Wall lights are fixed to outlet boxes whose #8-32 ears lie at 70 or 89 mm centres, at whatever angle the box was set. An adapter must turn this into two #8-32 studs that are level and 70 mm apart about the box's centre, so that the light hangs upright. It also needs a #8-32 thread for a ground screw and a way through near the centre for four 2 mm leads. It lies against the wall under a round cover 121 mm across inside, and the light's own parts begin 7 mm from the wall. A tug on the lamp pulls each stud with about 50 N, besides the tightening. Damp gets behind the cover. The yearly number is 10,000.

A disc that turns on the box's screws can level the studs. I stamp it from 1.52 mm galvanised DX51D, 102 mm across, with a 26 mm hole for the leads.

Curved slots, 4.6 mm wide, take the box screws: a pair of 76° at 70 mm centres and a pair of 116° at 89 mm. Two pairs of stud threads, at 55° and 125° from the inner slots' middle, share the range. Ears at 89 mm then work at any angle, and ears at 70 mm from 17° to 163° off level. If 70 mm ears lie level, the studs go through the slots into the ears themselves. Between level and 17° the error stays, because the studs lie on the same 70 mm circle as these ears, and no stud can stand where a box screw's head is. With the studs in the ears or the disc turned to its slots' ends, whichever comes nearer, the light still hangs up to 8.5° askew, so the part as drawn misses the need. With the studs 70 mm apart, as the brief wants them, I find no cure. A second plate over the box screws' heads doesn't fit: the heads end 1.52 + 2.9 = 4.4 mm from the wall, which leaves 2.6 mm before the light's parts, and the sheet with its necks takes 3.0 mm.

Studs at 50 mm centres, with a third pair of threads at 0°, in line with the inner slots' middle, would come level at any angle. Their nuts would reach 29.6 mm from the centre, and the screw heads begin at 30.9 mm. But that changes the brief, and the light's holes with it. So the lead engineer must choose before the part is made: 50 mm centres, or a light that hangs up to 8.5° askew on such boxes.

The sheet alone would hold under two turns of thread. Drawn necks, 1.5 mm high, bring that to 3.8. A fifth neck takes the ground screw.

The model, in CadQuery, keeps the studs at the brief's 70 mm, with two pairs of threads:

```python
"""Crossbar. Its face towards the room lies on z = 0; z runs into the wall, and the necks reach into the box. Where ears at 70 centres lie level, the studs go through the inner slots into the ears, and their nuts clamp the crossbar."""

from math import cos, radians, sin
import cadquery as cq

STUD_SPAN = 70
STUD_D = 4.17
BAR_D, BAR_HOLE, BAR_T, NECK_H = 102, 26, 1.52, 1.5  # crossbar, and the drawn necks for its threads
BOX_SLOTS = ((70, 0, 76), (89, 90, 116))  # outlet box screws #8-32 at 70 and 89 centres; each pair of slots' middle angle and arc
STUD_ANGLES = (55, 125)  # two pairs of stud holes, so that the studs come level however a box with ears at 89 centres is turned; at 70, only from 17 degrees off level
SLOT_W = 4.6
GROUND_ANGLE = 90


def polar(r, angle):
    return cq.Vector(r * cos(radians(angle)), r * sin(radians(angle)))


def arc_slot(r, middle, arc):
    """A round-ended slot along an arc about the origin, as deep as the bar."""
    start, end = middle - arc / 2, middle + arc / 2
    inner, outer = r - SLOT_W / 2, r + SLOT_W / 2
    return (
        cq.Workplane("XY")
        .moveTo(*polar(inner, start).toTuple()[:2])
        .threePointArc(polar(inner, middle), polar(inner, end))
        .threePointArc(polar(r, end) + polar(SLOT_W / 2, end + 90), polar(outer, end))
        .threePointArc(polar(outer, middle), polar(outer, start))
        .threePointArc(polar(r, start) + polar(SLOT_W / 2, start - 90), polar(inner, start))
        .close()
        .extrude(BAR_T)
    )


BAR_NECKS = [polar(STUD_SPAN / 2, a).toTuple()[:2] for a in (*STUD_ANGLES, *(a + 180 for a in STUD_ANGLES), GROUND_ANGLE)]

bar = cq.Workplane("XY").circle(BAR_D / 2).circle(BAR_HOLE / 2).extrude(BAR_T)
for span, angle, arc in BOX_SLOTS:
    for side in (0, 180):
        bar = bar.cut(arc_slot(span / 2, angle + side, arc))

necks = cq.Workplane("XY").pushPoints(BAR_NECKS).circle((STUD_D + BAR_T) / 2).extrude(BAR_T + NECK_H)
holes = cq.Workplane("XY").pushPoints(BAR_NECKS).circle(STUD_D / 2).extrude(BAR_T + NECK_H)

result = bar.union(necks).cut(holes)
```
